- Sits between the clamp on a robot's boom and the block from which its gripper hangs.
- Datum: midway between the two joining screws; x along the boom to the rear, y across.
- Above: the clamp's flat foot, 60 long and about 48 wide. Its two M8 × 25 screws at x ±16 use 8 mm of their length in the foot.
- Below: an aluminium block, 90 × 50 mm, with M8 threads for them.
- Beside the block: two 5 mm side plates. Their outer faces lie at y ±30, and their top edges stay 1 mm below the block's top. Those edges should be covered.
- A separate M8 bolt with nut sits at x 64, y -15.
- The screws press with about 20 kN together.
- One per robot, 40 a year.

The part is squeezed more than bent. Twenty kilonewtons over the clamp's foot, roughly 2,700 mm², make about 7 MPa, so soft 5052 is enough. It is a flat laser-cut plate with no bends.

At 4 mm thick it leaves 25 - 8 - 4 = 13 mm of each screw in the block, more than one and a half diameters. A much thicker plate would use up that thread.

It is 60 mm wide, so its edges finish flush with the side plates and cover their tops. The 1 mm gap there means that it rests on the block alone, and the joint can't rock. Lengthwise it runs from x -68 to 78, which leaves 14 mm behind the centre of the separate bolt. All three holes are 9 mm. The corners have a 5 mm radius, so that they don't catch a passing lead.

The part in build123d (millimetres):

```python
"""Hanger flange."""

import math
from build123d import *

CLEAR = {4: 4.5, 5: 5.5, 6: 6.6, 8: 9, 10: 11, 12: 12.2, 16: 16.3}
SADDLE_SCREWS = (-16, 16)
HANGER_T = 5
HANGER_BLOCK = (90, 50, 22)
FLANGE_T = 4
FLANGE_BOLT = (64, -15)
FLANGE_ENDS = (-68, 78)


def outline(corners, plane=Plane.XY):
    """A sketch through corners (u, v) or (u, v, radius)."""
    points, ends, edges = [Vector(c[0], c[1]) for c in corners], [], []
    for k, (corner, p) in enumerate(zip(corners, points)):
        if len(corner) == 2:
            ends.append([p])
            continue
        a, b = (points[k - 1] - p).normalized(), (points[(k + 1) % len(points)] - p).normalized()
        half, r = math.acos(a.dot(b)) / 2, corner[2]
        ends.append([p + a * (r / math.tan(half)), p + (a + b).normalized() * (r / math.sin(half) - r), p + b * (r / math.tan(half))])
    for here, after in zip(ends, ends[1:] + ends[:1]):
        if len(here) == 3:
            edges.append(Edge.make_three_point_arc(*here))
        if (after[0] - here[-1]).length > 1e-6:
            edges.append(Edge.make_line(here[-1], after[0]))
    face = Face(Wire(edges))
    return plane * (face if face.normal_at().Z > 0 else -face)


def mirrored(corners, axis=0):
    """The corners, and then their mirror image with u (0) or v (1) reversed."""
    return [*corners, *[tuple(-v if k == axis else v for k, v in enumerate(c)) for c in reversed(corners)]]


def pierce(points, d):
    """Round holes in the sketch that is being drawn."""
    with Locations(*points):
        Circle(d / 2, mode=Mode.SUBTRACT)


with BuildPart() as flange:
    with BuildSketch():
        add(outline(mirrored([(x, HANGER_BLOCK[1] / 2 + HANGER_T, 5) for x in FLANGE_ENDS], 1)))
        pierce([FLANGE_BOLT, *[(x, 0) for x in SADDLE_SCREWS]], CLEAR[8])
    extrude(amount=FLANGE_T)

result = flange.part
```
